Behind the chest of a waiter robot sit a small computer and the screen's wiring. This part closes the opening in the back, carries the buttons and lets the heat out.

Datum: the middle of the opening, on the flat outer face of the back.
- Opening: 156 mm wide, 172 mm high, 10 mm corners.
- Four M5 threaded spacers behind the skin, at x ±88, y ±99.
- The face is flat up to 120 mm above the datum.
- Emergency stop button for a standard 22.3 mm hole, 56 mm above the datum on the centre line, pushed hard by hand. Its body reaches 45 mm inwards, and the computer fills the space from 6 mm above the datum downwards.
- Power button, 19 mm thread, beside it with its centre 52 mm away.
- About 10 W of heat; no finger may get in.
- Painted to match the ABS body. 100 a year.

The back is flat here, so the cover can be a flat sheet: 3 mm ABS, cut on a CNC router with a 3 mm cutter, every hole in the same set-up, then painted like the body. It needs no tool. A laser won't do: it melts the edges of ABS and drives poisonous fumes out of it, hydrogen cyanide among them.

At 206 x 226 mm it overlaps the opening by 25 mm at the sides and 27 mm above and below. That leaves room for the screws outside the opening, where they clamp cover and skin to the spacers together.

The stop button takes the hardest push. Its centre is only 30 mm below the opening's upper edge, so the rim behind the cover takes much of that push.

The heat leaves through seven slots of 110 x 4 mm in the lower part, in front of the computer. Together they open about 30 cm², and 4 mm is too narrow for a finger. The button holes have 0.3 mm of play.

CAD program (CadQuery, mm):

```python
"""Service cover."""

import cadquery as cq

WALL = 3
CLEAR = {3: 3.4, 4: 4.5, 5: 5.5, 6: 6.6, 8: 9}
SPACERS = (88, 99)
HATCH = (206, 226)
HATCH_R = 10
VENTS, VENT, VENT_PITCH, VENT_FROM = 7, (110, 4), 10, -76
STOP_AT, STOP_D, POWER_AT, POWER_D = (0, 56), 22, (-52, 56), 19  # thread diameters; 22 is an IEC 60947-5-1 size, 19 a common trade size


def corners(x, y):
    return [(x, y), (-x, y), (-x, -y), (x, -y)]


def plate(outline, thickness, holes):
    """A flat plate on z = 0; holes lists a diameter with its places."""
    part = outline.extrude(thickness)
    for d, places in holes:
        part = part.cut(cq.Workplane("XY").pushPoints(places).circle(d / 2).extrude(thickness))
    return part


outline = (
    cq.Workplane("XY")
    .placeSketch(cq.Sketch().rect(*HATCH).vertices().fillet(HATCH_R + 4).reset()
                 .push([(0, VENT_FROM + k * VENT_PITCH) for k in range(VENTS)])
                 .slot(VENT[0] - VENT[1], VENT[1], mode="s"))
)

result = plate(outline, WALL, [(CLEAR[5], corners(*SPACERS)), (STOP_D + 0.3, [STOP_AT]), (POWER_D + 0.3, [POWER_AT])])
```
